A guide finger has to be set anywhere along a rail, stay square to it and be locked by hand. This part carries the left finger.

Take the slot's centreline, the rail's top and the finger pack's outer face as datum. The top is flat for 14 mm either side of the slot, which is 4.2 mm wide with lips 2.5 mm thick. In front of the rail, a shelf lies 9 mm below its top. The finger pack hangs on two M4 screws, 53 mm forward and 2 mm up, and 68 mm forward and 6 mm up.

An M4 thumb screw with a 16 mm head pulls up a clamp bar in the slot. The bar also has a 4.1 mm hole, 20 mm from its thread toward the pack, for a 4 mm pin.

The finger's tip, 152 mm forward, may stray 0.5 mm at most. Boards push with 20 N at 96 mm. Along the rail, 305 mm is free. Quantity: 200 a year.

Squareness decides the length. Two pressed 4 mm pins run in the 4.2 mm slot, so the slider can turn by 0.2 mm over their spacing. At 130 mm apart that is 0.23 mm at the finger's tip; at 50 mm it would be 0.6 mm and too much. The foot is therefore 152 mm long, which leaves it 153 mm of the free 305 mm to slide in. The 20 N push at 96 mm loads each pin with only 15 N.

The push also bends the upright. Between foot and finger screws 41 mm of it is free, 23 mm high on average: 20 N x 63 mm x 41 mm / (210,000 N/mm² x 240 mm⁴) is 0.001 rad, or 0.12 mm at the tip. The finger's own bending adds about 0.05 mm. With the play the tip strays 0.4 mm, where 0.5 mm is allowed. In 4 mm sheet the upright would bend by 0.24 mm, and with the pins 100 mm apart the play would be 0.3 mm: with the finger's bending that makes 0.6 mm, which is 0.1 mm too much.

The part is 5 mm S235 steel, laser cut, bent once, drilled in a jig, reamed for the pins and powder coated with the pin holes plugged. The pin holes are 0.03 mm under size for the press fit.

The upright runs forward from the foot to both finger screws. These are M4 x 12: through 5 mm of sheet and the pack's 4 mm block they still hold 3 mm of thread in the finger. Past the rail it drops to 4 mm below the rail's top, still 5 mm above the shelf. The thumb screw's hole is 35 mm from the pack's face, which leaves 22 mm between screw head and upright for fingers. The first pin, at 15 mm, also enters the clamp bar's hole.

CAD program (FreeCAD, mm):

```python
"""Left slider. x starts at the finger pack's outer face; the slot's centreline is at y = 33, the rail's top at z = 31."""

import FreeCAD as App
import Part
from FreeCAD import Vector

PRESS = 0.03
RAIL_REAR = 19
RAIL_WALL = 47
RAIL_TOP = 31
SLOT_Y = 33
SLIDER_T = 5
FINGER_SCREWS = [(101, 37), (86, 33)]
SLIDER_FOOT = 152
SLIDER_PINS = (15, 145)
SLIDER_KNOB = 35

knee, rear, front = RAIL_TOP + 2 * SLIDER_T, RAIL_REAR + 2, RAIL_WALL - 2
middle = (rear + front) / 2


def prism(points, direction):
    return Part.Face(Part.makePolygon(points + points[:1])).extrude(direction)


def fillet_at(shape, point, radius):
    """Fillet the edge whose middle is nearest to the point."""
    edge = min(shape.Edges, key=lambda e: (e.CenterOfMass - point).Length)
    return shape.makeFillet(radius, [edge])


# Bent sheet, with inside radius SLIDER_T
foot = prism([
    Vector(0, rear, knee + 1),
    Vector(0, rear, RAIL_TOP),
    Vector(SLIDER_FOOT, rear, RAIL_TOP),
    Vector(SLIDER_FOOT, rear, RAIL_TOP + SLIDER_T),
    Vector(SLIDER_T, rear, RAIL_TOP + SLIDER_T),
    Vector(SLIDER_T, rear, knee + 1),
], Vector(0, front - rear, 0))
foot = fillet_at(foot, Vector(0, middle, RAIL_TOP), 2 * SLIDER_T)
foot = fillet_at(foot, Vector(SLIDER_T, middle, RAIL_TOP + SLIDER_T), SLIDER_T)
foot = foot.cut(Part.makeCylinder(4.5 / 2, SLIDER_T, Vector(SLIDER_KNOB, SLOT_Y, RAIL_TOP)))
# two pins in the rail's slot keep it square
for x in SLIDER_PINS:
    foot = foot.cut(Part.makeCylinder((4 - PRESS) / 2, SLIDER_T, Vector(x, SLOT_Y, RAIL_TOP)))

# A third number rounds that corner
corners = [(rear, knee), (52, knee, 2), (52, 27, 2), (88, 27, 5), (112, 31, 3), (108, 46, 7),
           (78, 46, 10), (56, 58, 10), (rear, 58, 5)]
plate = prism([Vector(0, c[0], c[1]) for c in corners], Vector(SLIDER_T, 0, 0))
for y, z, r in (c for c in corners if len(c) > 2):
    plate = fillet_at(plate, Vector(SLIDER_T / 2, y, z), r)
for y, z in FINGER_SCREWS:
    plate = plate.cut(Part.makeCylinder(4.5 / 2, SLIDER_T, Vector(0, y, z), Vector(1, 0, 0)))

result = foot.fuse(plate).removeSplitter()
Part.show(result)
```
